Upper skin of a benchtop vacuum concentrator, cabinet 640 deep and 620 wide. Datum: front face (x), right side (y), underside of floor (z), in mm.

- Flat deck at z 260. A chamber's rubber skirt needs a 233 hole at x 213, y 471; a trap's rubber rim needs a 190 hole at x 203, y 168.
- Lid hinges: M4 at x 353, y 339.5, 402.5, 539.5 and 602.5.
- A lid loop 24 × 4 swings in at x 108, y 358.
- Two 22 hoses pass rearwards at z 281, y 85 and 288, in grommets for 30 holes. Behind x 375, hoses need room up to z 292.
- Lamp cable: 25 hole at x 397, y 515. Its clip hangs under the roof on an M4 stud at x 467, y 568.5.
- Earth: M4 stud at x 405, y 400.
- Lid latch: on a bracket under the deck, left face at y 352.85. To free its bolt by hand, a level screwdriver needs an 8 hole from the front at y 312, z 244.
- Control board 200 × 56 with display (72 × 25) and four keys, centred on y 490, readable when seated.
- Supports 16 from each side, at x 120 and x 400.
- Front panel: three M4 at z 194, y 103, 310 and 517.
- Ethanol splashes. 300 a year.

The deck must be flat for two large holes, the controls must face a seated user and the hoses must pass to the rear. One sheet does all three with four bends: a front lip, a 45° panel, the deck, and a step up to the roof.

I use 2 mm DC01, laser cut flat with every opening in it, then folded and powder coated. At 300 a year that needs no tool of its own. The inside radius is one thickness throughout.

The sloping panel is about 73 mm long, enough for the 56 mm board. The step rises 43 mm and leans only 12 mm, so the hoses meet it nearly square and their grommets seat on a flat face. It also gives the hoses their room under the roof.

The chamber's hole leaves 32 mm of deck at the left edge. Holes of 4 mm at the supports take press-in studs with flush heads, so no screw stands up on the deck there. The hinge and front holes take press nuts, since nobody can hold a loose nut behind them.

The part in FreeCAD (millimetres):

```python
"""Top. Here z = 0 is the bench under the feet, 15 below the underside of the floor."""

import FreeCAD as App
import Part
from FreeCAD import Vector

DEPTH, WIDTH, T = 640, 620, 2
BASE = 15  # height of the feet
NOSE, DECK, ROOF = BASE + 205, BASE + 260, BASE + 303
SLOPE_X = 55
STEP_X = 363
ROOF_X = 375
LIP = 22
RAIL_Y = (103, 310, 517)
GROMMET_HOLE = 30
ROOF_HOLE = 25
RELEASE_HOLE = 8
CLEAT_HOLE = 14
CX = 213
CY = 471
DECK_HOLE_R = 116.5
LID_REAR = 135
HOOD_Y = 44
HINGE_X = CX + LID_REAR + 5
STRIKE_X = 108
STRIKE_Y = 358
STRIKE_SLOT = (36, 8)
TX = 203
TY = 168
WELL_R = 95
OUT_Y = 85
IN_Y = 288
PANEL_Y = 490
LCD_X = -45
KEY_X = (20, 38, 56, 74)
KEY_HOLE = 15
BOARD_HOLES = [(x, y) for x in (-94, 5, 94) for y in (-22, 22)]
CLINCH_HOLE = {3: 4.2, 4: 5.4, 5: 6.4}
FRONT = Vector(-1, 0, 0)
RIGHT = Vector(0, -1, 0)
UP = Vector(0, 0, 1)

TOP_LINE = [(1.5 * T, NOSE - LIP), (1.5 * T, NOSE + T), (SLOPE_X, DECK - T / 2), (STEP_X, DECK - T / 2), (ROOF_X, ROOF - T / 2), (DEPTH, ROOF - T / 2)]
SLOPE_WAY = Vector(-1, 0, 1).normalize()
SLOPE = App.Placement(
    Vector((1.5 * T + SLOPE_X) / 2, PANEL_Y, (NOSE + DECK + T / 2) / 2) + SLOPE_WAY * (T / 2),
    App.Rotation(RIGHT, Vector(1, 0, 1), SLOPE_WAY, "ZXY"),
)
STEP_WAY = Vector(DECK - ROOF, 0, ROOF_X - STEP_X).normalize()
GROMMETS = [Vector((STEP_X + ROOF_X) / 2, y, (DECK + ROOF - T) / 2) + STEP_WAY * (T / 2) for y in (OUT_Y, IN_Y)]
ROOF_GROMMET = Vector(ROOF_X + 22, CY + HOOD_Y, ROOF)
LATCH_Y = STRIKE_Y - 5.15  # left face of the latch bracket under the deck
SLOT = Vector(STRIKE_X - 1, STRIKE_Y, DECK)
RELEASE = (PANEL_Y - LATCH_Y + 41, 15)  # a screwdriver, held level, levers the bolt back by its collar
WALLS = (T + CLEAT_HOLE, WIDTH - T - CLEAT_HOLE)
TOP_STUDS = [Vector(x, y, z) for x, z in ((120, DECK), (ROOF_X + 25, ROOF)) for y in WALLS]
ROOF_STUD = Vector(ROOF_X + 30, 400, ROOF)
CLIP_STUD = ROOF_GROMMET + Vector(70, 65 - 11.5, 0)
FRONT_SCREWS = [Vector(T, y, NOSE - LIP / 2) for y in RAIL_Y]
HINGE_SCREWS = [Vector(HINGE_X, CY + h + y, DECK) for h in (-100, 100) for y in (-31.5, 31.5)]


def holes(places, way, d):
    """Cutters through the sheet at points on its outer face, which looks along way."""
    return [Part.makeCylinder(d / 2, 3 * T, p + way * T, way * -1) for p in places]


def on_slope(places):
    return [SLOPE.multVec(Vector(x, y, 0)) for x, y in places]


def strip(line, t):
    """Section of folded sheet about its middle line; the inside radius is one thickness."""
    radius = 1.5 * t
    points = [Vector(x, 0, z) for x, z in line]
    ways = [(q - p).normalize() for p, q in zip(points, points[1:])]
    normals = [Vector(-w.z, 0, w.x) for w in ways]
    sides, starts, ends = [], [], []
    for offset in (t / 2, -t / 2):
        side = []
        start = points[0] + normals[0] * offset
        starts.append(start)
        for p, way, m, n in zip(points[1:], ways[1:], normals, normals[1:]):
            turn = 1 if way.dot(m) > 0 else -1
            centre = p + (m + n) * (turn * radius / (1 + m.dot(n)))
            r = offset - turn * radius
            a, b, c = [centre + v * r for v in (m, (m + n).normalize(), n)]
            side += [Part.LineSegment(start, a).toShape(), Part.Arc(a, b, c).toShape()]
            start = c
        end = points[-1] + normals[-1] * offset
        ends.append(end)
        side.append(Part.LineSegment(start, end).toShape())
        sides.append(side)
    first, last = [Part.LineSegment(*pair).toShape() for pair in (starts, ends)]
    return Part.Face(Part.Wire(sides[0] + [last] + sides[1][::-1] + [first]))


def slot(centre, length, width):
    """Face of a slot along x, by its overall length."""
    r = width / 2
    s = length / 2 - r
    a, b, c, d, e, f = [
        centre + Vector(x, y, 0)
        for x, y in ((-s, -r), (s, -r), (s + r, 0), (s, r), (-s, r), (-s - r, 0))
    ]
    outline = [Part.LineSegment(a, b), Part.Arc(b, c, d), Part.LineSegment(d, e), Part.Arc(e, f, a)]
    return Part.Face(Part.Wire([g.toShape() for g in outline]))


top = strip(TOP_LINE, T).extrude(Vector(0, WIDTH, 0))

display = Part.makeBox(72, 25, 3 * T, Vector(LCD_X - 72 / 2, -25 / 2, -2 * T))
cutters = [display.transformed(SLOPE.toMatrix())]
cutters += holes(on_slope([(x, 0) for x in KEY_X]), SLOPE_WAY, KEY_HOLE)
cutters += holes(on_slope(BOARD_HOLES), SLOPE_WAY, 4.2)
cutters += holes(on_slope([RELEASE]), SLOPE_WAY, RELEASE_HOLE)
cutters += holes([Vector(CX, CY, DECK)], UP, 2 * DECK_HOLE_R)
cutters += holes([Vector(TX, TY, DECK)], UP, 2 * WELL_R)
cutters += holes(GROMMETS, STEP_WAY, GROMMET_HOLE)
cutters += holes([ROOF_GROMMET], UP, ROOF_HOLE)
cutters += holes(HINGE_SCREWS, UP, CLINCH_HOLE[4])
cutters += holes(FRONT_SCREWS, FRONT, CLINCH_HOLE[4])
cutters += holes([ROOF_STUD, CLIP_STUD, *TOP_STUDS], UP, 4)
cutters.append(slot(SLOT + UP * T, *STRIKE_SLOT).extrude(UP * (-3 * T)))

result = top.cut(cutters)
Part.show(result)
```
